- Hollow upright that swings on a fixed pin and carries the forearm frame of a therapy machine from one side to the other.
- Datum: its lower face; angles from the frame's arm.
- Pin: 13.95 mm across, 80 mm high, with a groove 4.4 mm wide and 1.5 mm deep centred 68 mm up. The post must turn on it but not lift off.
- It stands on a 25 mm flange. An arc slot there, 9.75 mm from the axis, limits the swing by a 3 mm dowel at 180°.
- The frame's arm, a 20 mm stainless tube, is welded on 152 mm up. A lug for a locking plunger, 8 mm thick, is welded on at 24°, flush with the lower face.
- Bending up to 40 N·m at the foot, reversing. The post is lifted by a motor at every stroke.
- Bare metal, wiped with disinfectant; 300 a year.

Two welded joints and a bare, wiped surface point to 304 stainless. I turn the post from 25 mm bar, the flange's own diameter, and polish it after welding.

The bore is reamed to 14 mm for 84 mm, so the whole pin guides it. It is drilled undersize and reamed only after welding, since the lug's weld can pull the wall in by more than the pin's 0.05 mm of play. There the section modulus is about 1,380 mm³, and 40 N·m makes only 29 MPa.

Above the pin the hole goes on at 12 mm to a height of 133 mm, which takes some 44 g off a part that the motor lifts. The top 30 mm stay solid: the arm's tube meets the post between 142 and 162 mm, so the weld has full metal behind it.

An M4 screw at 68 mm reaches into the pin's groove and keeps the post down. It sits above the plunger's lug, at 24°. The dowel is pressed 7.5 mm deep into the lower face, in the middle of the 5.5 mm wall.

The part in OpenSCAD (millimetres):

```openscad
// Post.

$fn = 96;

PIN_PRESS = 0.02;
PIN_D = 3;
CRANK_TOP = 62;
POST_D = 25;
POST_TOP = 229;
POST_PIN_D = 14;
POST_FLANGE = 4;
POST_DOWEL_AT = 9.75;
POST_SCREW_Z = 68;
POST_LOCK_ANGLE = 24;
POST_BORE = 84;
POST_RELIEF = [12, 30];  // diameter, length left solid above it
POST_Z = CRANK_TOP + POST_FLANGE;
eps = 0.01;

length = POST_TOP - POST_Z;
relief = POST_RELIEF[0];
left = POST_RELIEF[1];
foot_chamfer = 0.3;
top_chamfer = 0.6;

// A hole down from z = 0.
module drilled(d, depth) {
    translate([0, 0, -depth])
        cylinder(d = d, h = depth + eps);
}

// A place on a round face about z, with z outward.
module radial(radius, angle, z) {
    rotate([0, 0, angle])
        translate([radius, 0, z])
            rotate([0, 90, 0])
                children();
}

// Half section of the turned piece: [radius, z].
module profile() {
    polygon([
        [POST_PIN_D / 2, 0],
        [POST_D / 2 - foot_chamfer, 0],
        [POST_D / 2, foot_chamfer],
        [POST_D / 2, length - top_chamfer],
        [POST_D / 2 - top_chamfer, length],
        [0, length],
        [0, length - left],
        [relief / 2, length - left],
        [relief / 2, POST_BORE],
        [POST_PIN_D / 2, POST_BORE]
    ]);
}

module post() {
    difference() {
        rotate_extrude() profile();
        translate([-POST_DOWEL_AT, 0, 0])
            rotate([180, 0, 0])
                drilled(PIN_D - PIN_PRESS, 7.5);
        radial(POST_D / 2, POST_LOCK_ANGLE, POST_SCREW_Z)
            drilled(4, POST_D / 2);  // M4
    }
}

post();
```
